Background: this frame closes the brush chamber of a robot vacuum from below. Owners take it off by hand to clear hair. Origin on the floor under the robot's centre; it drives toward -y.

- Roll: radius 21.4, axis at y 2, z 20.5, x ±75. The guard also holds up its idle bearing block (underside z 12, x 76 to 78.7, y -5 to 9).
- Chassis underside: z 12. Behind the roll its floor is open over x ±50, back to y 47; ramp and screw bosses stand in this opening. Slots 9 x 3.2 at (±25, -24.9) and (±59, 39.4); above the front edge of the first pair and the rear edge of the second stands a ledge, top at z 23.
- Dirt must slide up to a sill at y 47.3, z 19, x ±49.7.
- A soft lip and a comb, 3 mm thick together, go underneath behind the roll, on three 2.2 mm screws at x -42, 0 and 42, y 29.
- Suction should reach close to the floor, yet 10 mm sills must pass, at up to 33 N.
- 200,000 a year.

It has to come off without tools, so four snap hooks hold it. Each is 8 mm wide and 1.6 mm thick, and its barb catches 0.6 mm of ledge with a 40 degree slope that lets go on a firm pull. Over about 11.7 mm of length the strain is 1.5 x 1.7 x 0.6 / 11.7² = 1.1 per cent, which ABS stands repeatedly. A window under each hook lets the mould form the barb without a slide.

The plate is 2 mm thick, from z 10 to 12. Its mouth is 41 mm long, where the roll is 39 mm across. The plate runs on past the mouth's +x end and so carries the bearing block.

A 1.5 mm rim in front and at both sides goes down to z 5.5 to keep the suction low. Alone it would catch on sills, so six runners slope down to its edge at 20 degrees. Behind the mouth a hollow ramp climbs from z 12 to 19, level with the sill. Three bosses take the screws of comb and lip.

The model, in build123d:

```python
"""Brush guard. A rim before and beside the mouth, and the soft lip behind it, bring the suction down to the floor; runners lift the rim over sills."""

import functools
import math
from build123d import *

THIN = 2
RIB = 1.5
DRAFT = 0.5
SIDES = (1, -1)
SMALL = dict(d=2.2, pilot=1.7, clear=2.5, boss=4.6, deep=5.5)
UNDER = 12
ROLL_Y = 2
ROLL_HALF = 75
THROAT_END = 49
GUARD_UNDER, GUARD_HALF, GUARD_Y, GUARD_MOUTH, GUARD_RIM = 10, 77, (-33, 56), 20.5, 5.5
GUARD_RUNNERS = (-60, -40, -12, 12, 40, 60)
GUARD_HOOKS = [(s * x, y, way) for x, y, way in ((25, -25.5, -1), (59, 40, 1)) for s in SIDES]
HOOK_W, HOOK_T, HOOK_BARB, HOOK_LEDGE, HOOK_RELEASE = 8, 1.6, 0.6, 23, 40
COMB_SCREWS = [(x, 29) for x in (-42, 0, 42)]
PORT_Z = (20, 36)


def rect(x0, x1, y0, y1, corner=0):
    with BuildSketch() as s:
        with Locations(((x0 + x1) / 2, (y0 + y1) / 2)):
            RectangleRounded(abs(x1 - x0), abs(y1 - y0), corner) if corner else Rectangle(abs(x1 - x0), abs(y1 - y0))
    return s.sketch


def tiles(width, depth, *spots, corner=0):
    """A rectangle about each spot, (x, y) or (x, y, turn)."""
    with BuildSketch() as s:
        with Locations(*[Location(p[:2], p[2] if len(p) > 2 else 0) for p in spots or [(0, 0)]]):
            RectangleRounded(width, depth, corner) if corner else Rectangle(width, depth)
    return s.sketch


def discs(d, *spots):
    with BuildSketch() as s:
        with Locations(*[p[:2] for p in spots or [(0, 0)]]):
            Circle(d / 2)
    return s.sketch


def outline(*points):
    """A polygon; a point with a third number has its corner rounded."""
    flat = [p[:2] for p in points]
    area = sum(a[0] * b[1] - a[1] * b[0] for a, b in zip(flat, flat[1:] + flat[:1]))
    with BuildSketch() as s:
        Polygon(*(flat if area > 0 else flat[::-1]), align=None)
        for p in points:
            if len(p) > 2:
                fillet(s.vertices().sort_by_distance((p[0], p[1], 0))[0], p[2])
    return s.sketch


ACROSS = {"x": (Plane.YZ, 1), "y": (Plane.XZ, -1), "z": (Plane.XY, 1)}


def prism(sketch, start, end, draft=0, along="z"):
    """The sketch, extruded from start to end; on the way its sides lean in by draft, or out if that is negative. Of a list of sketches, what they share."""
    if isinstance(sketch, list):
        return functools.reduce(lambda a, b: a & b, [prism(s, start, end, draft, along) for s in sketch])
    plane, sign = ACROSS[along]
    plane, way = plane.offset(sign * start), plane.z_dir * sign * (end - start)
    solids = [Solid.extrude(plane * face, way) for face in sketch.faces()]
    if draft:
        neutral = Plane(plane.origin, z_dir=way)
        solids = [s.draft([f for f in s.faces() if abs(f.normal_at().dot(plane.z_dir)) < 0.5], neutral, draft) for s in solids]
    return Part(solids)


def pad(sketch, start, end, draft=0, along="z"):
    add(prism(sketch, start, end, draft, along))


def pocket(sketch, start, end, draft=0, along="z"):
    add(prism(sketch, start, end, draft, along), mode=Mode.SUBTRACT)


def hook_section(y, way, foot):
    """A snap hook, seen along x; its barb points along way, and slopes so that a pull on the guard lets it go."""
    face, slope = y + way * HOOK_T / 2, 1 / math.tan(math.radians(HOOK_RELEASE))
    tip = HOOK_LEDGE + HOOK_BARB * slope
    return outline((face - way * (HOOK_T + 0.3), foot), (face - way * 0.2, foot), (face, HOOK_LEDGE - 0.2 * slope), (face + way * (HOOK_BARB + 0.2), tip), (face - way * 0.5, tip + 3), (face - way * (HOOK_T - 0.1), tip + 3))


front, left, right = ROLL_Y - GUARD_MOUTH, -ROLL_HALF - 0.3, ROLL_HALF + 1.5
runner = outline((GUARD_Y[0] + 1, GUARD_UNDER), (front - 1.4, GUARD_RIM), (front - 0.5, GUARD_RIM), (front - 0.5, GUARD_UNDER))
with BuildPart() as guard:
    pad(rect(-GUARD_HALF, GUARD_HALF + 3, *GUARD_Y, 3), GUARD_UNDER, UNDER)
    pad(rect(left - RIB, right + RIB, front - RIB, ROLL_Y + GUARD_MOUTH) - rect(left, right, front, GUARD_Y[1]), GUARD_UNDER, GUARD_RIM, 1)
    for x in GUARD_RUNNERS:
        add(prism(runner, x - 2, x + 2, along="x") & prism(tiles(RIB, 100, (x, 0)), GUARD_UNDER, GUARD_RIM, 1))
    pocket(rect(left, right, front, ROLL_Y + GUARD_MOUTH), GUARD_UNDER, UNDER)
    add(prism(outline((33, UNDER), (THROAT_END - 2.5, UNDER), (THROAT_END - 2.8, PORT_Z[0] - 1)), -50, 50, along="x") & prism(rect(-49.4, 49.4, 0, 60), UNDER, 30, 2))  # ramp to the bin
    add(prism(outline((33.5, GUARD_UNDER), (THROAT_END - 4.3, GUARD_UNDER), (THROAT_END - 4.6, PORT_Z[0] - 4.2)), -50, 50, along="x") & prism(rect(-47.4, 47.4, 0, 60), GUARD_UNDER, 30, 2), mode=Mode.SUBTRACT)
    for x, y, way in GUARD_HOOKS:
        pocket(rect(x - HOOK_W / 2 - 0.5, x + HOOK_W / 2 + 0.5, y + way * (HOOK_T / 2 - 0.2), y + way * (HOOK_T / 2 + THIN)), GUARD_UNDER, UNDER)
        add(prism(hook_section(y, way, UNDER), x - 6, x + 6, along="x") & prism(rect(x - HOOK_W / 2, x + HOOK_W / 2, -60, 60), UNDER, 30, DRAFT))
    pad(discs(SMALL["boss"], *COMB_SCREWS), UNDER, UNDER + 6.5, DRAFT)
    pocket(discs(SMALL["pilot"], *COMB_SCREWS), GUARD_UNDER, UNDER + 5.3)

result = guard.part
```
